Each shoulder of a fighting robot has a bracket that is swung by one drive and holds the next, both of 4 N m peak; one design must serve left and right, 100 a year. From the held drive's axis (x along it, y up, z away from the torso, in mm), that drive is 42 in diameter and 40 long, with M2.5 threads on a 34 circle at 45° in both ends and 20 mm output flanges, while the swinging drive's hub meets the bracket at z −38 with a 6 mm spigot and four screws on a 14 circle. An armour foot bolts to the front side with M3 screws at (y −5, z −26.5) and (15, −26.5), and a 40 long rod with two 14 mm rubber buffers must catch the arm's fork, whose flat inner face is 29.1 from the axis and 42 wide, when a falling arm, at an estimated 4.7 N m, is still 9° outward.

The held drive is gripped at both ends, so the bracket is a U, laser-cut from 1.9 mm 5052 and folded at 2 mm inside radius. Its cheeks are 40.4 mm apart, 0.2 mm of play a side. They end 7 mm short of the axis and are notched round the output flanges, so the drive drops in from the open side. Two M2.5 screws hold it in each cheek.

The back has a 6.2 mm centre hole and four 3.4 mm holes. At peak torque each screw there carries 4 / 0.007 / 4 = 143 N.

An ear on each cheek holds the buffer rod at (y −24.8, z −15.3). There the buffers clear the drive's case and meet the fork 19 mm off its middle, close to its edge, where the force is low: 4.7 / 0.019 = 247 N over both.

The armour's nut holes are in both cheeks. Turned round, the same bracket fits the other shoulder.

CAD program (build123d, mm):

```python
"""Shoulder cradle."""

import math
from build123d import *

THIN = 1.9
THIN_R = 2
CLEAR = {2.5: 2.9, 3: 3.4, 4: 4.5}  # clearance holes, ISO 273 medium
CHEEK_PLAY = 0.2  # each side between a folded bracket and the unit that it slides over
CLINCH_HOLE = 4.2  # self-clinching nut M3
STOP_BUFFER = (6, 14, 7)  # polyurethane bush of the yaw and roll stops
SERVO_T = 44
SERVO_SPAN = 55
BUFFER_GAP = 1
BARREL_D, BARREL_L = 42, 40  # the actuator's case
FLANGE_D = 20
FLANGE_H = 4
FLANGE_PCD = 14
CASE_PCD = 34
SPIGOT = 6
FORK_SPAN = BARREL_L + 2 * FLANGE_H
SHOULDER_REACH = 31
CRADLE_REACH = 38
ARMOUR_HOLES = [(-5, -26.5), (15, -26.5)]  # in the shoulder cradle's cheeks; behind, the upper one takes a cable tie
ROLL_STOP_ACROSS, ROLL_EAR = 19, 9  # where the buffers meet the shoulder fork's back, from its middle; the ears that carry their rod
ARM_RANGE = dict(pitch=(-30, 165), roll=(10, 100), twist=(-47, 47), elbow=(0, 127), wrist=(-90, 90))
SIDES = {1: "left", -1: "right"}
ADD, CUT, KEEP = Mode.ADD, Mode.SUBTRACT, Mode.INTERSECT
FAR = 700


def sin(angle):
    return math.sin(math.radians(angle))


def cos(angle):
    return math.cos(math.radians(angle))


def circle_of(pcd, count=4, start=45, centre=(0, 0)):
    return [(centre[0] + pcd / 2 * cos(start + 360 * k / count), centre[1] + pcd / 2 * sin(start + 360 * k / count)) for k in range(count)]


def both_sides(half):
    """The points and their mirror images, in order round the outline."""
    return [*half, *[(-x, y) for x, y in reversed(half) if x]]


def across(axis, level):
    """The sketch plane square to an axis: (y, z) on x, (x, z) on y, (x, y) on z."""
    return {"x": Plane.YZ.offset(level), "y": Plane.XZ.offset(-level), "z": Plane.XY.offset(level)}[axis]


def pull(sketch, axis, length, mode):
    return extrude(sketch, amount=length, dir=[float(axis == name) for name in "xyz"], mode=mode)


def slab(axis, outline, start, end, mode=ADD, radius=0, grow=0):
    """An outline, with rounded corners or grown all round, extruded along an axis."""
    with BuildSketch(across(axis, start)) as sketch:
        Polygon(*anticlockwise(outline), align=None)
        if grow:
            offset(amount=grow, kind=Kind.INTERSECTION)
        if radius:
            fillet(sketch.vertices(), radius)
    pull(sketch.sketch, axis, end - start, mode)


def rods(axis, centres, d, start, end, mode=ADD):
    with BuildSketch(across(axis, start)) as sketch:
        with Locations(*centres):
            Circle(d / 2)
    pull(sketch.sketch, axis, end - start, mode)


def holes(axis, centres, d, start=-FAR, end=FAR):
    rods(axis, centres, d, start, end, CUT)


def folded(axis, path, t, radius, start, end):
    """Sheet of thickness t, bent square at each corner of the path; the metal lies to the path's right."""
    ways = [(Vector(b) - Vector(a)).normalized() for a, b in zip(path, path[1:])]
    rights = [Vector(way.Y, -way.X) * t for way in ways]
    shifts = [rights[0], *[a + b for a, b in zip(rights, rights[1:])], rights[-1]]
    other = [(p[0] + s.X, p[1] + s.Y) for p, s in zip(path, shifts)]
    with BuildSketch(across(axis, start)) as sketch:
        Polygon(*anticlockwise([*path, *reversed(other)]), align=None)
        for k in range(1, len(path) - 1):
            inner, outer = (path[k], other[k]) if ways[k - 1].cross(ways[k]).Z > 0 else (other[k], path[k])
            fillet(sketch.vertices().sort_by_distance((*inner, 0))[0], radius)
            fillet(sketch.vertices().sort_by_distance((*outer, 0))[0], radius + t)
    pull(sketch.sketch, axis, end - start, ADD)


def channel(span, back, tip, t, radius, start, end):
    """A U along y: span between its cheeks, the outside of its back at z = back, the cheeks up to z = tip."""
    folded("y", [(-span / 2, tip), (-span / 2, back + t), (span / 2, back + t), (span / 2, tip)], t, radius, start, end)


def anticlockwise(points):
    points = list(points)
    area = sum(a[0] * b[1] - b[0] * a[1] for a, b in zip(points, points[1:] + points[:1]))
    return points if area > 0 else points[::-1]


FLANGE_HOLES = circle_of(FLANGE_PCD)
CASE_HOLES = circle_of(CASE_PCD)
CRADLE_IN, FORK_IN, YOKE_IN, WAIST_FORK_IN = [width / 2 + CHEEK_PLAY for width in (BARREL_L, FORK_SPAN, SERVO_T, SERVO_SPAN)]  # inner faces of the cheeks
ROLL_STOP = ARM_RANGE["roll"][0] - BUFFER_GAP  # an arm without power hangs here, clear of the leg
ROLL_STOP_AT = tuple(Vector(THIN + STOP_BUFFER[1] / 2 - SHOULDER_REACH, -ROLL_STOP_ACROSS).rotate(Axis.Z, -ROLL_STOP))[:2]
CENTRE = [(0, 0)]


def cradle_blank():
    """Holds the case of a roll or elbow actuator, whose axis is x. Its back bolts to a hub or to the next actuator."""
    with BuildPart() as cradle:
        channel(2 * CRADLE_IN, -CRADLE_REACH, -7, THIN, THIN_R, -BARREL_D / 2, BARREL_D / 2)
        slab("x", both_sides([(BARREL_D / 2, -FAR), (BARREL_D / 2, -7)]), -FAR, FAR, KEEP, 4)
        holes("x", CENTRE, FLANGE_D + 1)
        holes("x", CASE_HOLES[2:], CLEAR[2.5])
    return cradle.part


y, z = ROLL_STOP_AT
with BuildPart() as cradle:
    add(cradle_blank())
    for side in SIDES:  # ears for the roll stop's rod
        slab("x", [(-15, z - 16), (y - ROLL_EAR / 2, z - 4), (y - ROLL_EAR / 2, z + 4), (-15, z + 8)], side * CRADLE_IN, side * (CRADLE_IN + THIN), radius=3)
    holes("x", [ROLL_STOP_AT], CLEAR[3])
    holes("x", ARMOUR_HOLES, CLINCH_HOLE)
    holes("z", FLANGE_HOLES, CLEAR[3])
    holes("z", CENTRE, SPIGOT + 0.2)

result = cradle.part
```
